A grey accent is wanted for the outside of a toy robot's left forearm, which is a white curved shell 1.6 mm thick. It surrounds a round bezel that is about 17.2 mm across where it leaves the shell, and two 2.6 mm holes with flat seats inside the shell lie 14.5 mm either side of the bezel's centre, on a line that leans 29 degrees from upright, with its lower end forward. Fingernails mustn't get it off with a pull of 67 N; 100,000 left ones are made each year.

A separate moulding in grey ABS gives a sharp colour edge without paint. It follows the forearm's curve with a gap of only 0.06 mm, and is about 1.6 mm thick, so there is little edge for a nail to catch.

The outline is an oval of 29 x 42 mm, leaning 29 degrees like the line of the holes, which lie well inside it. The opening for the bezel is 17.9 mm, about 0.35 mm clear all round, so the studs alone place the trim.

Two 2.4 mm studs go through the shell, and their ends are formed with heat into heads 4.8 mm across, which can't pass the 2.6 mm holes. A nail pulls at one edge, and the trim then bears on the shell at the opposite edge, so the studs midway between feel twice the pull, 134 N. Even if one stud of 4.5 mm² takes all of that, it sees 30 MPa, below the 40 MPa or so at which ABS yields. Staking also needs no time to set, as cement would.

The model, in CadQuery:

```python
"""Left arm trim. The origin is the middle of the arm's shoulder, and the bezel's centre lies at y, z = BEZEL_AT; x points outward, y backward and z up."""

import math
import cadquery as cq

LIMB_WALL = 1.6
DRAFT = 1.0
LEAST = 0.55


def blend(rows):
    """Returns the row at any share 0 to 1 of the way, on curves through the rows that never overshoot them."""
    steps = [math.hypot(b[0] - a[0], max(abs(v - u) for u, v in zip(a[1:], b[1:]))) for a, b in zip(rows, rows[1:])]
    rates = [[(v - u) / h for u, v in zip(a, b)] for a, b, h in zip(rows, rows[1:], steps)]
    slopes = [rates[0], *([(p + q) / 2 if p * q > 0 and 0.2 < p / q < 5 else 2 * p * q / (p + q) if p * q > 0 else 0 for p, q in zip(a, b)] for a, b in zip(rates, rates[1:])), rates[-1]]

    def row(share):
        s, k = share * sum(steps), 0
        while k < len(steps) - 1 and s > steps[k]:
            s, k = s - steps[k], k + 1
        t, h = s / steps[k], steps[k]
        return [(1 + 2 * t) * (1 - t) ** 2 * a + t * (1 - t) ** 2 * h * p + t * t * (3 - 2 * t) * b + t * t * (t - 1) * h * q for a, b, p, q in zip(rows[k], rows[k + 1], slopes[k], slopes[k + 1])]

    return row


def sculpt(rows, full=2.0, grow=0.0, count=13):
    """A smooth solid through rows (z, y0, y1, x0, x1), from the lowest up; it is widest at x = 0, where its mould parts.
    full: 2 an ellipse, 4 nearly square; grow: an even offset."""
    row, round_count = blend(rows), 20

    def spot(share, turn):
        z, y0, y1, x0, x1 = row(share)
        c, d = math.cos(turn), math.sin(turn)
        r = (abs(c) ** full + abs(d) ** full) ** (-1 / full)
        return cq.Vector(r * d * (x1 if d > 0 else -x0), (y0 + y1) / 2 + r * c * (y1 - y0) / 2, z)

    sections = []
    for k in range(count):
        share, points = k / (count - 1), []
        for turn in ((i + 2.5) * math.tau / round_count for i in range(round_count)):
            out = (spot(share + 0.02, turn) - spot(share - 0.02, turn)).cross(spot(share, turn + 0.05) - spot(share, turn - 0.05))
            points.append(spot(share, turn) + out.normalized() * grow)
        if k in (0, count - 1):
            level = sum(p.z for p in points) / round_count
            points = [cq.Vector(p.x, p.y, level) for p in points]
        edge = cq.Edge.makeSpline(points, periodic=True, parameters=list(range(round_count + 1)))
        sections.append(cq.Wire.assembleEdges([edge]))
    return cq.Solid.makeLoft(sections)


def shifted(points, by):
    """The corners of a counterclockwise outline moved outward by a distance."""
    count, out = len(points), []
    for k, p in enumerate(points):
        before, after = points[k - 1], points[(k + 1) % count]
        a = cq.Vector(p[0] - before[0], p[1] - before[1], 0).normalized()
        b = cq.Vector(after[0] - p[0], after[1] - p[1], 0).normalized()
        scale = by / (1 + a.dot(b))
        out.append((p[0] + (a.y + b.y) * scale, p[1] - (a.x + b.x) * scale))
    return out


def prism(points, root, tip, true_at, draft=DRAFT):
    """A smooth outline (y, z) drawn out along x from root to tip, narrowing by its draft; it has its sizes at true_at."""
    rate, rims = math.tan(math.radians(draft)), []
    for level in (root, tip):
        spots = [cq.Vector(level, y, z) for y, z in shifted(points, (true_at - level) * rate)]
        rims.append(cq.Wire.assembleEdges([cq.Edge.makeSpline(spots, periodic=True)]))
    return cq.Workplane(obj=cq.Solid.makeLoft(rims, True))


def peg(at, root, tip, d, draft=LEAST):
    """A round boss pointing inward along x at (y, z): d across at its tip, wider by its draft at the root."""
    length = root - tip
    wide = d / 2 + length * math.tan(math.radians(draft))
    return cq.Workplane(obj=cq.Solid.makeCone(wide, d / 2, length, cq.Vector(root, *at), cq.Vector(-1, 0, 0)))


def reach(solid, at):
    """How far the solid extends outward along x at (y, z)."""
    line = cq.Edge.makeLine(cq.Vector(-300, *at), cq.Vector(300, *at))
    return max(v.X for v in line.intersect(solid).Vertices())


def polar(radius, angle, centre=(0, 0)):
    return centre[0] + radius * math.cos(math.radians(angle)), centre[1] + radius * math.sin(math.radians(angle))


def oval(centre, a, b, tilt=0):
    """Twelve points around an ellipse, turned by its tilt."""
    c, s = math.cos(math.radians(tilt)), math.sin(math.radians(tilt))
    points = [(polar(a, k * 30)[0], polar(b, k * 30)[1]) for k in range(12)]
    return [(centre[0] + u * c - v * s, centre[1] + u * s + v * c) for u, v in points]


STUD_D = 2.4
STUD_SEAT = 5.6
STUD_HEAD = (4.8, 3.8)
STUD_RISE = 1.2


def seat_level(room, at):
    """Where the flat seat for a staked head lies, just clear of the wall."""
    return min(reach(room, polar(STUD_SEAT / 2, a, at)) for a in range(0, 360, 45)) - 0.2


ELBOW_AT = (0, 4, -48.5)
ELBOW_TILT = 20
FOREARM_TILT = 29
ELBOW = cq.Location(cq.Vector(*ELBOW_AT), cq.Vector(1, 0, 0), -ELBOW_TILT)
FOREARM_ROWS = ((-76, -24, -10, -5, 12), (-70, -29, 0, -12, 18.5), (-59, -31, 8, -16, 21.6), (-44, -29.5, 13.5, -17.3, 22.4), (-29, -25.5, 16, -16.8, 21.6), (-14, -20.3, 16.4, -14.4, 19.8), (-2, -16, 15.6, -11.6, 17.6))
TRIM_AT = (-13.5, -83.5)
BEZEL_AT = (-14.5, -85)
TRIM_STUDS = [polar(way * 14.5, 90 - FOREARM_TILT, BEZEL_AT) for way in (1, -1)]


def forearm_form(grow=0.0):
    return sculpt(FOREARM_ROWS, 2.4, grow).moved(ELBOW)


outline = oval(TRIM_AT, 14.5, 21, -FOREARM_TILT)
bezel_hole = cq.Workplane("YZ", origin=(-5, *BEZEL_AT)).circle(17.9 / 2).extrude(50)
trim = (
    prism(outline, 0, 40, 18)
    .intersect(cq.Workplane(obj=forearm_form(1.7)))
    .cut(cq.Workplane(obj=forearm_form(0.06)))
    .cut(bezel_hole)
)

# Studs through the forearm's shell, with their staked heads
form, room = forearm_form(), forearm_form(-LIMB_WALL)
stud_limit = cq.Workplane(obj=forearm_form(0.7))
wide, narrow = STUD_HEAD
head_draft = math.degrees(math.atan((wide - narrow) / 2 / STUD_RISE))
for at in TRIM_STUDS:
    seat = seat_level(room, at)
    stud = peg(at, reach(form, at) + 4, seat - 0.5, STUD_D).intersect(stud_limit)
    head = peg(at, seat, seat - STUD_RISE, narrow, head_draft)
    trim = trim.union(stud).union(head)

result = trim
```
